As a stacker's mast rises, each of two plastic cable carriers rolls over a wheel at the top of the moving stage; design that wheel, 600 a year. The carrier is 18 mm wide and 13 mm high, wraps half a turn with its middle line at a radius of 48 mm, runs at up to 86 mm/s and is pulled with up to 54 N at each end. The wheel turns on a fixed steel pin of 19.84 mm diameter. Measured from the face of the hanger that holds the pin, the carrier's middle is at 14 mm, the pin has a shoulder at 1.5 mm and ends at 22.5 mm, where a 30 mm washer is bolted on. A tie passes 58 mm above the pin's axis, and nobody will grease the wheel.

Two strands of 54 N press on the pin with 108 N. Over a bearing 20 long and 20 in diameter that is 0.27 MPa, and the wheel turns at only 17 rpm. Acetal runs dry on steel under that, so the wheel needs no bush or bearing. It is turned from rod.

- The groove's floor has a radius of 41.5, which puts the middle of the 13 mm carrier at 48. The groove is 19 wide for the 18 mm carrier.
- The rims reach a radius of 53. They guide most of the carrier's height and stay 5 under the tie.
- The wheel is 24 wide for firm rims, but the pin leaves only 21 between shoulder and washer. A dish 4 deep in the inner face cuts the hub to 20 and takes the washer, with 1 of end play.
- The bore is 20, for 0.16 of running clearance.

The model, in build123d:

```python
"""Carrier pulley. z = 0 is the carrier's middle, 14 from the hanger's face; z points away from the hanger, so the dished inboard face is on top."""

import math
from build123d import *

SHEAVE_R = 48
CARRIER_H = 13
CARRIER_W = 18


def mirrored(half):
    """The points, then their mirror images about the first axis, in the reverse order."""
    return [*half, *((p[0], -p[1], *p[2:]) for p in reversed(half))]


def rounding(before, at, after, r):
    """Start, middle and end of the arc of radius r in a corner."""
    a, b = (before - at).normalized(), (after - at).normalized()
    half = math.radians(a.get_angle(b)) / 2
    return at + a * (r / math.tan(half)), at + (a + b).normalized() * (r / math.sin(half) - r), at + b * (r / math.tan(half))


def edges_through(points, closed):
    spots = [Vector(*p[:2]) for p in points]
    turns = [rounding(spots[k - 1], s, spots[(k + 1) % len(spots)], p[2]) if len(p) > 2 and p[2] else (s, None, s) for k, (s, p) in enumerate(zip(spots, points))]
    edges = []
    for k, (start, middle, end) in enumerate(turns):
        if middle is not None:
            edges.append(Edge.make_three_point_arc(start, middle, end))
        following = turns[(k + 1) % len(turns)][0]
        if (closed or k < len(turns) - 1) and (following - end).length > 1e-6:
            edges.append(Edge.make_line(end, following))
    return edges


def outline(points):
    """A face inside the points; a third number rounds that corner."""
    return Face(Wire(edges_through(points, True)))


def turned(profile, plane=Plane.XY, mode=Mode.ADD):
    """Revolves (radius, height) points about the plane's normal."""
    revolve(plane * (Plane.XZ * outline(profile)), Axis(plane.origin, plane.z_dir), mode=mode)


def revolved(profile):
    with BuildPart() as part:
        turned(profile)
    return part.part


PIN_SPINDLE = 20
PULLEY_W = 24
DISH_R, DISH_DEEP = 38, 4  # in the pulley's inboard face
WHEEL_RIM = SHEAVE_R + 5
PULLEY_SIZES = PULLEY_W, PIN_SPINDLE, CARRIER_W + 1, SHEAVE_R - CARRIER_H / 2


def wheel_mouth(width, bore, dished):
    """From the upper face into the bore."""
    floor = width / 2 - DISH_DEEP * dished
    return [*[(DISH_R, width / 2), (DISH_R - DISH_DEEP, floor)] * dished, (bore / 2 + 0.5, floor), (bore / 2, floor - 0.5)]


def grooved_wheel(width, bore, groove_w, groove_r, dished=False):
    half, rim = width / 2, WHEEL_RIM
    tread = mirrored([(rim - 0.5, half), (rim, half - 0.5), (rim, groove_w / 2), (groove_r, groove_w / 2)])
    return revolved([*reversed(wheel_mouth(width, bore, dished)), *tread, (bore / 2 + 0.5, -half), (bore / 2, 0.5 - half)])


result = grooved_wheel(*PULLEY_SIZES, dished=True)
```
